Three rollers press a hose shut in a spraying drone's pump, and you're asked for the roller. It turns on a 6 mm pin that orbits 24.9 mm from the pump's axis at up to 600 rpm, inside a round track of 41 mm radius, with one 686 ball bearing (6 × 13 × 5 mm) at each end and carrier plates 26 mm apart; the hose between roller and track is 17 mm outside with a 12 mm bore. It has to roll over the hose without wearing it, and 48,000 are needed a year.

The diameter follows from the squeeze. Two hose walls make 5 mm; closing them to 4.1 mm seals the bore. That leaves 41 − 24.9 − 4.1 = 12 mm of radius, so the roller is 24 mm across.

Flattened, the hose is about 12π/2 + 5 = 24 mm wide. A length of 25.6 mm covers it, even with 0.5 mm bevels that keep the edges from cutting it, and leaves 0.2 mm to each carrier.

Acetal is smooth and kind to the hose. With walls up to 6.5 mm thick a moulded roller would sink and run out of round, so it is turned from rod. At full pump speed it spins at 600 × 36.9 / 12, about 1,850 rpm, which is why it has ball bearings.

The bearing seats are 5 mm deep and 12.94 mm across, 0.06 mm under the bearing, because acetal gives. The 11 mm bore between them leaves a shoulder of about 1 mm that touches only the outer rings.

The part in FreeCAD (millimetres):

```python
"""Pump roller. Runs on a ball bearing at each end."""

import FreeCAD as App
import Part
from FreeCAD import Vector

PUMP_DEPTH = 38
PUMP_FLOOR = 4
ROLLER_D = 24
CARRIER_T = 3
ROLLER_SEAT, ROLLER_BEARING_W, ROLLER_BORE = 13, 5, 11  # sealed 686 bearings

ROLLER_LENGTH, ROLLER_GRIP = PUMP_DEPTH - PUMP_FLOOR - 2 * CARRIER_T - 2.4, 0.06

half, r, seat = ROLLER_LENGTH / 2, ROLLER_D / 2, ROLLER_SEAT / 2 - ROLLER_GRIP / 2

roller = Part.makeCylinder(r, ROLLER_LENGTH, Vector(0, 0, -half))
roller = roller.makeChamfer(0.5, [e for e in roller.Edges if isinstance(e.Curve, Part.Circle)])

roller = roller.cut(Part.makeCylinder(ROLLER_BORE / 2, ROLLER_LENGTH + 2, Vector(0, 0, -half - 1)))
for z in (-half - 1, half - ROLLER_BEARING_W):
    roller = roller.cut(Part.makeCylinder(seat, ROLLER_BEARING_W + 1, Vector(0, 0, z)))

result = roller
Part.show(result)
```
